The input shaft of a robot's wrist reducer runs in this part, which also closes the reducer. The datum is the outer face of the aluminium wall that the reducer is mounted on; plus is outward.

- Wall: 11 mm thick, bore 86 mm.
- Reducer, behind the wall: a bore of 82 mm, true to its axis, begins at -8. Eight M6 threads on a 100 mm circle begin at -11; their screws also hold the reducer to the wall.
- On the shaft: ball bearing 17 x 30 x 7 from -21 to -14, lip seal 16 x 24 x 5 from -13 to -8, ball bearing 12 x 28 x 8 from -6 to +2. The inner rings are tight.
- Turning parts: reducer plug up to -24, pulley from +4.
- Belt pull: 160 N at +22, besides pretension. Speed: 4,000 rpm.
- Grease inside must not reach the belt. Metal caps go on with flange sealant.
- 1,000 a year.

The shaft must run true to the reducer, not to the wall. The cap's 81.96 mm spigot therefore passes freely through the wall's 86 mm bore and enters the reducer's 82 mm bore by 4 mm. A flange of 112 x 3 mm lies on the wall, and the reducer's own eight screws clamp it. Flange sealant under it stops grease that creeps past the spigot.

The belt pulls outside both bearings, so the outer one carries 160 x 39.5 / 15.5 = 408 N, besides pretension. Aluminium 6061-T6 is enough, and every surface but the screw holes is turned.

Inside, the steps follow the shaft: 30.02 mm for the inner bearing, 24 mm for the seal, a 21 mm passage, and 28.02 mm for the outer bearing. Both outer rings slide, and the shoulders leave 0.1 mm of end play, so warming cannot jam them. A sleeve 42 mm across reaches in round the inner bearing and stops 3 mm short of the reducer's plug. The outer end stops 1 mm short of the pulley.

CAD program (FreeCAD, mm):

```python
"""J5 bearing cap. z = 0 is the wall's inner face, at -11 from the brief's datum; +z is outward."""

import math
import FreeCAD as App
import Part
from FreeCAD import Vector


def polar(r, angle):
    return r * math.cos(math.radians(angle)), r * math.sin(math.radians(angle))


def circle_of(pcd, count, start=0):
    return [polar(pcd / 2, start + 360 * k / count) for k in range(count)]


LEAD = 0.5
FIT = 0.04
FLOAT = 0.02
METRIC = {3: (0.5, 3.4, 5.5, 2.5, 6.5), 4: (0.7, 4.5, 7, 3, 8), 5: (0.8, 5.5, 8.5, 4, 10), 6: (1, 6.6, 10, 5, 11),
          8: (1.25, 9, 13, 6, 14.5), 10: (1.5, 11, 16, 8, 18), 12: (1.75, 13.5, 18, 10, 20), 20: (2.5, 22, 30, 17, 34)}
J5_FIXED = 112
J5_BORE = 82
J5_BEARINGS = (-10, 5)
J5_CAP_T = 3
SHAFT_SEAL = (16, 24, 5)
SHAFT_BEARING = (17, 30, 7)
PULLEY_BEARING = (12, 28, 8)
CHEEK_IN = 84
TRAY_Y = 95

SHAFT_SEAT, PULLEY_SEAT, END_PLAY = SHAFT_BEARING[1] + FLOAT, PULLEY_BEARING[1] + FLOAT, 0.1
SEAL_DEPTH = SHAFT_BEARING[2] + 1 + SHAFT_SEAL[2]
SHAFT_WAY = 21


def wrist_seats(bearings, end):
    return [(SHAFT_SEAT, bearings[0] + SHAFT_BEARING[2]), (SHAFT_SEAL[1], bearings[0] + SEAL_DEPTH), (SHAFT_WAY, bearings[1] - END_PLAY), (PULLEY_SEAT, end)]


CHEEK_T = TRAY_Y - CHEEK_IN

# Steps (diameter, where it ends) along z, outside and inside
outside = [(42, -1), (J5_BORE - FIT, CHEEK_T), (J5_FIXED, CHEEK_T + J5_CAP_T)]
inside = wrist_seats(J5_BEARINGS, CHEEK_T + J5_CAP_T)


def spin(rows):
    """Revolves a closed section of (diameter, height) about z."""
    points = [Vector(d / 2, 0, h) for d, h in rows]
    section = Part.Face(Part.makePolygon(points + points[:1]))
    return section.revolve(Vector(0, 0, 0), Vector(0, 0, 1), 360)


def contour(start, steps, side):
    """(diameter, height) corners of turned steps, outside (1) or inside (-1), with every sharp edge chamfered."""
    rows, free = [], -side * math.inf
    for k, (d, end) in enumerate(steps):
        before = steps[k - 1][0] if k else free
        after = steps[k + 1][0] if k + 1 < len(steps) else free
        low, high = [LEAD if side * (d - other) > 1.2 else 0 for other in (before, after)]
        rows += [(d - side * 2 * low, start), (d, start + low)] if low else [(d, start)]
        rows += [(d, end - high), (d - side * 2 * high, end)] if high else [(d, end)]
        start = end
    return rows


cap = spin(contour(J5_BEARINGS[0], outside, 1) + contour(J5_BEARINGS[0], inside, -1)[::-1])

# Clearance holes
grip = CHEEK_T + J5_CAP_T
holes = [Part.makeCylinder(METRIC[6][1] / 2, grip, Vector(x, y, 0)) for x, y in circle_of(100, 8, 22.5)]

result = cap.cut(holes)
Part.show(result)
```
